A submerged slurry pump hangs its impeller on an upright shaft. This column holds the shaft's two bearings and carries the hydraulic motor. Heights are from its foot.

- Foot: sits on a seal housing 134 mm across. A 71.95 mm pilot enters 14 mm, with a 72 × 2 O-ring round it. Four M8 screws on a 112 mm circle, the first at 55°.
- Thrust bearing: 72 mm outside, from 14 to 44.2 mm, clamped by the pilot.
- Upper bearing: 52 mm outside, from 79 to 94 mm, free to slide.
- Motor seat: at 142 mm. Its skirt fits 6 mm down over a 90 mm outside diameter. Six M6 × 40 screws on a 71 mm circle enter 13 mm. Seal: 84 × 2 O-ring.
- Loads: 66 N m peak, 2.4 kN axial.
- Water outside, none inside; 60 a year.

Both bearings must share one axis, so the column is one turned piece. The bore only gets smaller from the foot upward: 72.02 mm, a shoulder, then 52.02 mm to the top. Both seats can be bored in one clamping.

The shoulder at 44.0 mm takes the thrust bearing's outer ring and leaves 5 mm of bearing face all round. It stands 30.0 mm from the pilot. At 30.2 mm, the bearing's nominal width, the ring would not surely be clamped, as the bearing may be up to 0.12 mm narrower. At 30.0 mm the ring holds the foot 0.08 to 0.2 mm off the housing. The shoulder's height is held to ±0.03 mm, and the seal housing's designer is asked for the same on the pilot's 14 mm, so at least 0.02 mm of that gap is left. The O-ring there is still squeezed to 1.76 mm or less. The upper seat runs on plain, so its bearing can slide as the shaft warms.

At the foot, a 12 mm flange of 134 mm takes the four screws, and a 1.5 mm rebate squeezes the O-ring. At the top, the O-ring lies in a step on the outside, beyond the screws. The six M6 threads then stay on the dry side and need no seals of their own.

C45 bar turns cleanly and costs less than stainless, but here it would rust at the seals. Water creeps under the foot and under the motor seat's skirt as far as the O-rings, and paint can't protect those faces: the skirt has only 0.025 mm of room a side, less than a coat. So the column is turned from stainless steel 304, like the seal housing and the motor seat, and those faces stay bare. Stainless screws can seize in stainless threads, so the six M6 go in with threadlocker, which also lubricates them.

CAD program (FreeCAD, mm):

```python
"""Pump column, of stainless steel 304, as water reaches its bare faces as far as the O-rings.
The thrust bearing is clamped against its shoulder; the upper bearing floats. The O-ring at its top lies outside the seat's screws."""

import math
import FreeCAD as App
import Part
from FreeCAD import Vector

Z = Vector(0, 0, 1)
DOWN = Vector(0, 0, -1)
CLEARANCE = {3: 3.4, 4: 4.5, 5: 5.5, 6: 6.6, 8: 9, 10: 11, 12: 13.5, 16: 17.5}
TAP_DRILL = {3: 2.5, 4: 3.3, 5: 4.2, 6: 5, 8: 6.8, 10: 8.5, 12: 10.2, 16: 14}
PITCH = {3: 0.5, 4: 0.7, 5: 0.8, 6: 1, 8: 1.25, 10: 1.5, 12: 1.75, 16: 2}
SQUEEZED = 1.5
CORD_ROOM = 2.7
BEARING_OD = 52
BORE_SLIP = BEARING_OD + 0.02
COLUMN_D = 90
COLUMN_Z = 22
COLUMN_L = 142
COLUMN_FLANGE = 134
COLUMN_BOLTS = 112
SEAT_BOLTS = 71
SEAT_SEAL = 84
THRUST_OD = 72
THRUST_W = 30.2
THRUST_NIP = 0.2  # the shoulder is this much nearer the pilot than the bearing's width, as the bearing may be 0.12 narrower
PUMP_BEARING_ZS = (36, 101)


def polar(r, angle):
    return r * math.cos(math.radians(angle)), r * math.sin(math.radians(angle))


def ring(d, count, z=0.0, start=0.0):
    return [Vector(*polar(d / 2, start + 360 * k / count), z) for k in range(count)]


COLUMN_HOLES, SEAT_HOLES = ring(COLUMN_BOLTS, 4, 12, 55), ring(SEAT_BOLTS, 6, COLUMN_L)


def turned(points):
    """An outline of (diameter, z), revolved about z."""
    outline = [Vector(d / 2, 0, z) for d, z in points]
    face = Part.Face(Part.makePolygon(outline + outline[:1]))
    return face.revolve(Vector(0, 0, 0), Z, 360)


def holes(seats, d, depth):
    """Holes under seats."""
    return [Part.makeCylinder(d / 2, depth, seat, DOWN) for seat in seats]


def blind_threads(seats, d, depth):
    """Threads to this depth under the seats, drilled three pitches deeper."""
    return holes(seats, d, depth) + holes(seats, TAP_DRILL[d], depth + 3 * PITCH[d])


THRUST_TOP = PUMP_BEARING_ZS[0] + THRUST_W

large, small, rebate, shoulder, top = THRUST_OD + 0.02, BORE_SLIP, THRUST_OD + 2 * CORD_ROOM, THRUST_TOP - COLUMN_Z - THRUST_NIP, COLUMN_L
column = turned([(rebate, 0), (COLUMN_FLANGE, 0), (COLUMN_FLANGE, 11), (COLUMN_FLANGE - 2, 12), (COLUMN_D, 12), (COLUMN_D, top - SQUEEZED), (SEAT_SEAL, top - SQUEEZED),
    (SEAT_SEAL, top), (small + 1, top), (small, top - 0.5), (small, shoulder + 8), (62, shoulder + 3), (62, shoulder), (large, shoulder), (large, SQUEEZED),
    (rebate, SQUEEZED)])
for hole in holes(COLUMN_HOLES, CLEARANCE[8], 12) + blind_threads(SEAT_HOLES, 6, 16):
    column = column.cut(hole)

result = column
Part.show(result)
```
